- Dark rear window of a pool cleaner: five status lights show through it, and it houses their board.
- Datum: x from the middle, y rearward, z above the floor.
- Body window: 142.3 wide at z 119 with 6 mm corners, 156.4 wide at z 149, lower edge at z 118.85, open at the top. The outer skin to match runs from y 181 at z 117 to y 157 at z 165, gently bowed.
- Fixing: two body bosses at (±52, 137), faces down at z 148.8, 3.5 mm screws from below. The panel goes in from inside.
- Board: 96 × 15 × 1.6 mm, five LEDs at 15.5 pitch on its centreline, holes at ±42 for 2.9 mm screws. Its lead leaves at the back.
- Resin poured from behind must seal the board, and must not run in front of the LEDs.
- 3 m of water, sun, knocks. 20,000 a year.

The front has to pass light, take knocks and bond to resin, so it is polycarbonate, moulded in a dark tint that hides the board when the lights are off. The grade must be UV-stabilised, for plain polycarbonate yellows and turns brittle in the sun. The wall follows the body's leaning skin, and is 2.1 mm thick at the bottom and 2.3 mm at the top.

- The board drops into a pocket from behind and lies on a 1 mm ledge all round. The ledge dams the resin, which fills the gap round the board's edge and bonds to the pocket walls.
- In front of the board an air space 13 mm high remains. The wall over it leans, so it spans 14.3 mm, and is 2.2 mm thick there. At 0.03 MPa it sees ½ × 0.03 × (14.3 / 2.2)² = 0.6 MPa, which is negligible.
- Five round lenses, 7.6 mm across and 0.6 mm proud, mark the lights.
- A shelf about 3 mm thick reaches forward to the body's bosses. Its screw slots are open at the front, so the panel can settle in its window before the screws are tightened.

Everything draws straight along y, so the tool needs no slides.

CAD program (FreeCAD, mm):

```python
"""Light panel."""

import math
import FreeCAD as App
import Part
from FreeCAD import Vector

SIDES = (1, -1)
DRAFT = 1
WALL = 3
PILOT = {2.9: 2.3, 3.5: 2.8, 4.2: 3.3}  # cored holes for thread-forming screws
BOSS = {2.9: 5.8, 3.5: 7, 4.2: 8.4}


def polar(r, angle, about=(0, 0)):
    return (about[0] + r * math.cos(math.radians(angle)), about[1] + r * math.sin(math.radians(angle)))


def both(points):
    """Each point and its twin on the left."""
    return [(s * x, *rest) for x, *rest in points for s in SIDES]


def twinned(half):
    """A whole outline from its right half."""
    return [*half, *[(-x, *rest) for x, *rest in reversed(half)]]


SPLIT_Z = 104  # the body stands on the tub here
LEVELS = [(SPLIT_Z, 159.4, 192, 48, 900), (117, 158.9, 181, 46, 850), (165, 157, 157, 42, 850), (176, 146, 145, 40, 750), (198, 120, 128, 46, 400), (218, 96, 110, 50, 330)]
LOUVRE_Z = 152
LOUVRE_Y = 150
PANEL_OUTLINE = twinned([(71, 119, 6), (78, LOUVRE_Z - WALL - 0.2)])
PANEL_SCREWS = both([(52, 137)])
LIGHTS, LIGHT_PITCH, LIGHT_Z = 5, 15.5, 134
LIGHT_BOARD, LIGHT_BOARD_Y, LIGHT_SCREW_X, LIGHT_LEDGE = (96, 15, 1.6), 159, 42, 1


def shrunk(points, d):
    """A polygon of corners (x, y[, radius]) with every side moved in by d."""
    turn = math.copysign(1, sum(a[0] * b[1] - b[0] * a[1] for a, b in zip(points, [*points[1:], points[0]])))
    out = []
    for k, p in enumerate(points):
        here = Vector(p[0], p[1], 0)
        before, after = points[k - 1], points[(k + 1) % len(points)]
        u = (here - Vector(before[0], before[1], 0)).normalize()
        v = (Vector(after[0], after[1], 0) - here).normalize()
        q = here + Vector(-u.y - v.y, u.x + v.x, 0) * (turn * d / (1 + u.dot(v)))
        if len(p) > 2:
            out.append((q.x, q.y, max(p[2] - d * turn * math.copysign(1, u.cross(v).z), 0.3)))
        else:
            out.append((q.x, q.y))
    return out


def contour(points, z=0):
    """The closed outline through corners (x, y[, radius])."""
    corners = []
    for k, p in enumerate(points):
        here = Vector(p[0], p[1], z)
        before, after = points[k - 1], points[(k + 1) % len(points)]
        u = (Vector(before[0], before[1], z) - here).normalize()
        v = (Vector(after[0], after[1], z) - here).normalize()
        if len(p) > 2:
            half = u.getAngle(v) / 2
            reach = p[2] / math.tan(half)
            middle = (u + v).normalize() * (p[2] / math.sin(half) - p[2])
            corners.append([here + u * reach, here + middle, here + v * reach])
        else:
            corners.append([here])
    edges = []
    for this, following in zip(corners, [*corners[1:], corners[0]]):
        if len(this) > 1:
            edges.append(Part.Arc(*this).toShape())
        if (this[-1] - following[0]).Length > 1e-6:
            edges.append(Part.makeLine(this[-1], following[0]))
    return Part.Wire(edges)


def oblong(x0, x1, y0, y1, radius=None):
    return [(x, y, radius) if radius else (x, y) for x, y in ((x0, y0), (x1, y0), (x1, y1), (x0, y1))]


def centred(width, depth, radius=None, at=(0, 0)):
    return oblong(at[0] - width / 2, at[0] + width / 2, at[1] - depth / 2, at[1] + depth / 2, radius)


def lean(height, draft=DRAFT):
    return abs(height) * math.tan(math.radians(draft))


def upright(shape):
    """Stand a shape up: its y becomes the height and its z points to the front (-y)."""
    return shape.rotated(Vector(0, 0, 0), Vector(1, 0, 0), 90)


def drafted(points, z0, z1, draft=DRAFT):
    """The outline at z0, extruded to z1 and narrowing by the draft."""
    if not draft:
        return Part.Face(contour(points, z0)).extrude(Vector(0, 0, z1 - z0))
    return Part.makeLoft([contour(points, z0), contour(shrunk(points, lean(z1 - z0, draft)), z1)], True, True)


def rod(d, z0, z1, draft, at):
    """A round of diameter d at its tip z1, growing toward z0 by the draft."""
    return Part.makeCone(d / 2 + lean(z1 - z0, draft), d / 2, abs(z1 - z0), Vector(*at, z0), Vector(0, 0, z1 - z0))


def pilot(screw, mouth, bottom, at):
    """The cored hole of a thread-forming screw, with its lead-in."""
    r, way = PILOT[screw] / 2, math.copysign(0.4, bottom - mouth)
    along = Vector(0, 0, way)
    lead_in = Part.makeCone(r + 0.4, r, 0.4, Vector(*at, mouth), along)
    core = Part.makeCone(r, r - lean(bottom - mouth, 0.6), abs(bottom - mouth) - 0.4, Vector(*at, mouth + way), along)
    return lead_in.fuse(core)


def stern(z, half, back, corner, sweep, front=0):
    """A plan with straight sides, round corners and a swept back."""
    centre = (half - corner, back - sweep + math.sqrt((sweep - corner) ** 2 - (half - corner) ** 2))
    turn = math.degrees(math.acos((half - corner) / (sweep - corner)))
    arc = [Vector(*polar(corner, a, centre), z) for a in (0, turn / 2, turn)]
    twin = [Vector(-p.x, p.y, z) for p in reversed(arc)]
    start, end = Vector(half, front, z), Vector(-half, front, z)
    return Part.Wire([
        Part.makeLine(start, arc[0]),
        Part.Arc(*arc).toShape(),
        Part.Arc(arc[2], Vector(0, back, z), twin[0]).toShape(),
        Part.Arc(*twin).toShape(),
        Part.makeLine(twin[2], end),
        Part.makeLine(end, start),
    ])


def stacked(levels, depth, front=0):
    """A ruled loft through such plans, taken this far under the outer face."""
    moved = shrunk(twinned([(half, z) for z, half, *_ in levels]), depth)
    rows = [(z, half, back - (was - half), corner - (was - half), sweep) for (half, z), (_, was, back, corner, sweep) in zip(moved, levels)]
    return Part.makeLoft([stern(*row, front) for row in rows], True, True)


def aft_wall(depth=0.0):
    (z0, *first), (z1, *second) = LEVELS[:2]
    below = (z0 - 8, *(a + (a - b) * (8 - depth) / (z1 - z0) for a, b in zip(first, second)))  # the wall keeps its thickness down to the rim
    return stacked([below, *LEVELS[1:]], depth, 5)


def panel_window():
    """The prism through the light panel."""
    return upright(drafted(PANEL_OUTLINE, -(LOUVRE_Y + 3), -200, 0))


def resin_room(outline):
    """The pocket for the light board, from its ledge out to the front."""
    return upright(drafted(shrunk(outline, -0.6), -LIGHT_BOARD_Y, -LIGHT_BOARD_Y + LIGHT_BOARD[2] + 8, -0.6))


def make_light_panel():
    top = PANEL_OUTLINE[1][1]
    width, height, _ = LIGHT_BOARD
    inside = aft_wall(1.2)
    panel = panel_window().common(aft_wall(0)).cut(aft_wall(2.3))

    # shelf with open slots for its screws; pocket and bosses for the board, and a ledge all round on which the board dams the resin
    shelf = upright(drafted(oblong(-76.5, 76.5, top - WALL - 0.28, top + 0.28), -167, -131, 0.6))
    panel = panel.fuse(shelf.common(inside)).removeSplitter()
    for x, y in PANEL_SCREWS:
        panel = panel.cut(drafted([(x - 2.2, y - 10), (x + 2.2, y - 10), (x + 1.95, y + 2, 1.9), (x - 1.95, y + 2, 1.9)], top - 5, top + 2, 0))

    outline = centred(width, height, 2, (0, LIGHT_Z))
    frame = upright(drafted(shrunk(outline, -2.1), -LIGHT_BOARD_Y + 7, -190, -0.6))
    frame = frame.cut(resin_room(outline))
    frame = frame.cut(upright(drafted(shrunk(outline, LIGHT_LEDGE), -LIGHT_BOARD_Y + 1, -191, 0.6)))
    panel = panel.fuse(frame.common(inside)).removeSplitter()

    for at in both([(LIGHT_SCREW_X, LIGHT_Z)]):
        boss = upright(rod(BOSS[2.9], -190, -LIGHT_BOARD_Y, DRAFT, at))
        panel = panel.fuse(boss.common(inside)).removeSplitter()
        panel = panel.cut(upright(pilot(2.9, -LIGHT_BOARD_Y, -LIGHT_BOARD_Y - 8.6, at)))

    # a raised lens over each light
    raised = aft_wall(-0.6)
    lenses = []
    for k in range(LIGHTS):
        lens = upright(rod(7, -160, -190, DRAFT, (LIGHT_PITCH * (k - (LIGHTS - 1) / 2), LIGHT_Z)))
        lenses.append(lens.common(raised).cut(inside))
    return panel.multiFuse(lenses).removeSplitter()


result = make_light_panel()
Part.show(result)
```
